Safety scanners hang head down under the deck of a low rail cart and look out beneath its end beams. Design what each one mounts on.
- Scanner: 3.5 kg, with a 140 mm square flange, 6 thick. Four M6 clearance holes stand 58 each way from its middle. The window begins 118 below the flange's mounting face and is 36 high.
- Deck: 6 mm plate. Above one of the three, cars drive on it and water gets spilt, so it must not be pierced there.
- End beam: its lower edge is 130 below the deck's underside, and nearly all of the window must be below that edge.
- Floor: 194 below the deck's underside. The scanner must stay 25 clear of it.
- One of the three goes between girder walls 208 apart.
- 60 a year.

Above one scanner the deck can't be drilled, so the screws need steel of their own. The pad is a 10 mm S235 plate, laser-cut, with four M6 threads at 58 mm each way, welded under the deck and painted with it. An M6 x 12 screw through the 6 mm flange takes 6 mm of thread and stops 4 mm short of the deck.

The thickness also sets the height of view. With 10 mm, the window lies from 128 to 164 mm below the deck. All but 2 mm of it looks under the end beam, and 30 mm remain to the floor.

At 170 mm square, the pad stands out 15 mm all round the flange, which keeps the weld away from the scanner's seat. It still fits between the 208 mm walls, so one piece serves all three places.

The model, in CadQuery:

```python
"""Scanner pad."""

import cadquery as cq

SCANNER_PAD = 170
SCANNER_PAD_T = 10
SCANNER_SCREWS = [(x, y) for x in (-58, 58) for y in (-58, 58)]

result = (
    cq.Workplane("XY")
    .rect(SCANNER_PAD, SCANNER_PAD)
    .pushPoints(SCANNER_SCREWS)
    .circle(6 / 2)  # M6
    .extrude(SCANNER_PAD_T)
)
```
